This is the output-end cover of a 1.5 kW servo motor: it mounts the motor, centres its housing and holds the bearing that locates the rotor. Distances run from the mounting face, positive into the motor.

- Machine side: 110 mm pilot bore, 22 mm deep, sealed against grease; four M8 on a 145 mm circle; flange 130 mm square.
- Motor housing: an octagon 128 mm across flats, four of them parallel to the flange's sides; its end at +14 mm, 95 mm bore, four M5 threads on a 124 mm circle, at every other corner.
- Ball bearing 25 x 52 x 15, from +3 to +18 mm. A spring loads it toward the output, and it must also be kept from moving back.
- Shaft seal 25 x 40 x 7, from −7 to 0.
- From +22 mm on, the windings leave 66 mm free.
- Peak torque 21 N m. 200 a year.

Bearing, seal, pilot and housing must run true to each other, so one turned piece carries all four seats. It starts as a slice of square 6061-T6 bar, which gives the 130 mm flange; turning trims its corners to 165.

The pilot is 109.96 across and 8 long, with a groove for a 2 mm O-ring. The flange is 14 thick, and a 94.96 mm spigot, 4 high, enters the housing.

The bearing's bore is 0.012 under size for a light press, and its shoulder at +3 takes the spring's push. A hub 62 across carries the bore on to +25, 2 mm inside the windings. It holds a circlip 0.2 mm behind the bearing.

The M5 screws enter from the front. Their heads sink 6 mm deep, below the mounting face, and leave 8 mm of metal under them. The four M8 holes lie in the corners, outside the housing.

CAD program (build123d, mm):

```python
"""Small front shield."""

import math
from collections import namedtuple
from build123d import *

LEAD = 0.8  # lead-in chamfers
SLIP = 0.04  # comes off a spigot
BALL_NIP = 0.012  # comes off the bore that the ball bearing is pressed into: N7
PITCH = {3: 0.5, 4: 0.7, 5: 0.8, 6: 1, 8: 1.25, 10: 1.5, 12: 1.75, 16: 2, 20: 2.5, 24: 3, 25: 1.5}
TAP_DRILL = {3: 2.5, 4: 3.3, 5: 4.2, 6: 5, 8: 6.8, 10: 8.5, 12: 10.2, 16: 14, 20: 17.5, 24: 21, 25: 23.5}
CLEARANCE = {3: 3.4, 4: 4.5, 5: 5.5, 6: 6.6, 8: 9, 10: 11, 12: 13.5, 16: 17.5, 20: 22, 24: 26}
SPOT_FACE = {5: 10, 6: 11, 8: 15, 10: 18, 12: 20, 16: 26, 20: 33, 24: 48}
DRILL_POINT = 118
FLIP = Rot(180, 0, 0)
Drilled = namedtuple("Drilled", "spots d depth reamed", defaults=[False])
Sunk = namedtuple("Sunk", "spots d height")  # a flat seat at the spot, cleared this high above it
Seat = namedtuple("Seat", "place steps square", defaults=[False])  # a bore: (diameter, depth) from its mouth inward; square: no lead-in at its shoulders
Track = namedtuple("Track", "place radius start end wide deep")  # a curved slot about the place's z, with its round ends centred at these angles


def polar(radius, angle):
    return radius * math.cos(math.radians(angle)), radius * math.sin(math.radians(angle))


def ring(count, d, z=0, start=0):
    return [Pos(*polar(d / 2, start + 360 * k / count), z) for k in range(count)]


def turned_over(spots):
    return [spot * FLIP for spot in spots]


Plug = namedtuple("Plug", "thread body high long")  # an angled socket with its plug
M23_PLUG = Plug(20, 22, 20, 48)
Circlip = namedtuple("Circlip", "thick groove groove_wide lug back hole gap")  # DIN 472
Motor = namedtuple("Motor", "side corners pilot pcd screw flats stator shrink air stack slots poles coil coil_bore front tie front_ties rear_ties "
                            "shaft nose tip key seal front_ball rear_ball spring core brake brake_long brake_pcd brake_screw brake_seat earth_angle plugs power_plug hub clip spokes")
SMALL = Motor(side=130, corners=165, pilot=110, pcd=145, screw=8, flats=128, stator=100, shrink=0.16, air=60, stack=70, slots=12, poles=10, coil=12, coil_bore=66, front=14, tie=5, front_ties=124, rear_ties=117,
              shaft=22, nose=12, tip=45, key=(6, 6, 25), seal=(25, 40, 7), front_ball=(25, 52, 15), rear_ball=(20, 47, 14), spring=(46.6, 39.2, 2.2), core=34,
              brake=90, brake_long=32, brake_pcd=78, brake_screw=4, brake_seat=18, earth_angle=38, plugs=28, power_plug=M23_PLUG,
              hub=(62, 7), clip=Circlip(2, 55, 2.15, 6.7, 4.7, 2.5, 7.6), spokes=0)  # 1.5 kW, 7.2 N m
PILOT_LONG, SHIELD_SPIGOT, REAR_SHIELD, COVER_SPIGOT = 8, 4, 14, 3
COIL_ROOM = 8
STATOR_RIM = 2.5
PILOT_GROOVE = (-5.4, -2.6, 1.5)  # from, to, depth: for a 2 mm cord
CLIP_PLAY = 0.2  # the front bearing locates the rotor: it is pressed and sprung against its shoulder, and a circlip stands this far behind it
ENCODER_LONG = 24
COVER_END = 10
COVER_ROOM = 10


def profile(points):
    """A half section through (radius, z), to revolve about z."""
    return Face(Wire.make_polygon([(r, 0, z) for r, z in points]))


def stepped(*steps, inside=False, lead=LEAD):
    """(radius, z) along a shaft or bore of steps (diameter, from, to), with its outside corners chamfered."""
    way, points = (1 if inside else -1), []
    for k, (d, low, high) in enumerate(steps):
        for other, z, along in ((k - 1, low, 1), (k + 1, high, -1)):
            rise = (steps[other][0] - d) / 2 * way if 0 <= other < len(steps) else 2 * lead
            cut = min(lead, rise / 2)
            corner = [(d / 2 + way * cut, z), (d / 2, z + along * cut)] if cut > 0 else [(d / 2, z)]
            points += corner[::along]
    return points


def half_section(outside, inside=None):
    return profile(outside + (inside[::-1] if inside else [(0, outside[-1][1]), (0, outside[0][1])]))


def band(bore, outside, low, high, lead=0.5):
    return half_section(stepped((outside, low, high), lead=lead), stepped((bore, low, high), inside=True, lead=lead))


def point_of(d):
    return d / 2 / math.tan(math.radians(DRILL_POINT / 2))


def drill_depth(holes):
    return holes.depth + (0 if holes.through else 3 * PITCH[holes.size])


def cutter(feature):
    """What a hole, seat, spot face or track takes away, about its own z."""
    if isinstance(feature, Track):
        with BuildPart() as slot:
            with BuildSketch():
                SlotArc(Edge.make_three_point_arc(*[polar(feature.radius, a) for a in (feature.start, (feature.start + feature.end) / 2, feature.end)]), feature.wide)
            extrude(amount=feature.deep, dir=(0, 0, -1))
        return slot.part
    if isinstance(feature, Seat):
        tops = [0] + [depth for _, depth in feature.steps]
        steps = [(d, -depth, -top) for (d, depth), top in zip(feature.steps, tops)][::-1]
        plain, wall = stepped(*steps, inside=True, lead=0), stepped(*steps, inside=True)
        points = plain[:-1] + wall[-2:] if feature.square else plain[:1] + wall[2:]
    elif isinstance(feature, Sunk):
        points = [(feature.d / 2, 0), (feature.d / 2, feature.height)]
    elif isinstance(feature, Drilled):
        points = [(0, -feature.depth - point_of(feature.d)), (feature.d / 2, -feature.depth), (feature.d / 2, 0)]
    elif feature.through:
        points = [(feature.size / 2, -feature.depth), (feature.size / 2, 0)]
    else:
        core, deep = TAP_DRILL[feature.size], drill_depth(feature)
        points = [(0, -deep - point_of(core)), (core / 2, -deep), (core / 2, -feature.depth), (feature.size / 2, -feature.depth), (feature.size / 2, 0)]
    return Solid.revolve(profile(([(0, points[0][1])] if points[0][0] else []) + points + [(0, points[-1][1])]), 360, Axis.Z)


def machine(*features):
    """Cuts the features from the part that is being built."""
    for feature in features:
        tool = cutter(feature)
        add([tool.moved(spot) for spot in ([feature.place] if isinstance(feature, (Seat, Track)) else feature.spots)], mode=Mode.SUBTRACT)


def clear(spots, size, depth):
    return Drilled(spots, CLEARANCE[size], depth)


def motor_spots(motor, z=0):
    return ring(4, motor.pcd, z, 45)


Stations = namedtuple("Stations", "front_ball stack back rear_ball cover brake encoder top")


def stations(m):
    stack = m.front + COIL_ROOM + m.coil
    back = stack + m.stack + m.coil + COIL_ROOM
    brake = back + REAR_SHIELD + COVER_SPIGOT
    encoder = brake + m.brake_long
    return Stations(m.front + SHIELD_SPIGOT - m.front_ball[2], stack, back, back - SHIELD_SPIGOT, back + REAR_SHIELD, brake, encoder, encoder + ENCODER_LONG + COVER_ROOM + COVER_END)


def tie_spots(d, z):
    return ring(4, d, z, 22.5)


def front_tie_spots(m):
    return turned_over(tie_spots(m.front_ties, m.tie + 1))


def clip_groove(m):
    """From and to; its outer wall backs the circlip."""
    wall = m.front + SHIELD_SPIGOT + CLIP_PLAY + m.clip.thick
    return wall - m.clip.groove_wide, wall


def front_shield_sizes(m):
    spigot = m.front + SHIELD_SPIGOT
    top = spigot + m.hub[1]
    outside = stepped((m.pilot - SLIP, -PILOT_LONG, 0), (m.corners, 0, m.front), (m.stator - 2 * STATOR_RIM - SLIP, m.front, spigot), (m.hub[0], spigot, top))
    inside = stepped((m.seal[1], -PILOT_LONG, stations(m).front_ball), (m.front_ball[1] - BALL_NIP, stations(m).front_ball, top), inside=True)
    holes = [Sunk(front_tie_spots(m), SPOT_FACE[m.tie], m.tie + 1), clear(front_tie_spots(m), m.tie, m.front), clear(turned_over(motor_spots(m)), m.screw, m.front)]
    return outside, inside, holes


m = SMALL

outside, inside, holes = front_shield_sizes(m)
with BuildPart() as shield:
    revolve(half_section(outside, inside), Axis.Z)
    Box(m.side, m.side, 4 * m.front, mode=Mode.INTERSECT)
    revolve(band(m.pilot - SLIP - 2 * PILOT_GROOVE[2], m.corners, *PILOT_GROOVE[:2], lead=0), Axis.Z, mode=Mode.SUBTRACT)
    revolve(band(m.seal[1], m.clip.groove, *clip_groove(m), lead=0), Axis.Z, mode=Mode.SUBTRACT)
    machine(*holes)

result = shield.part
```
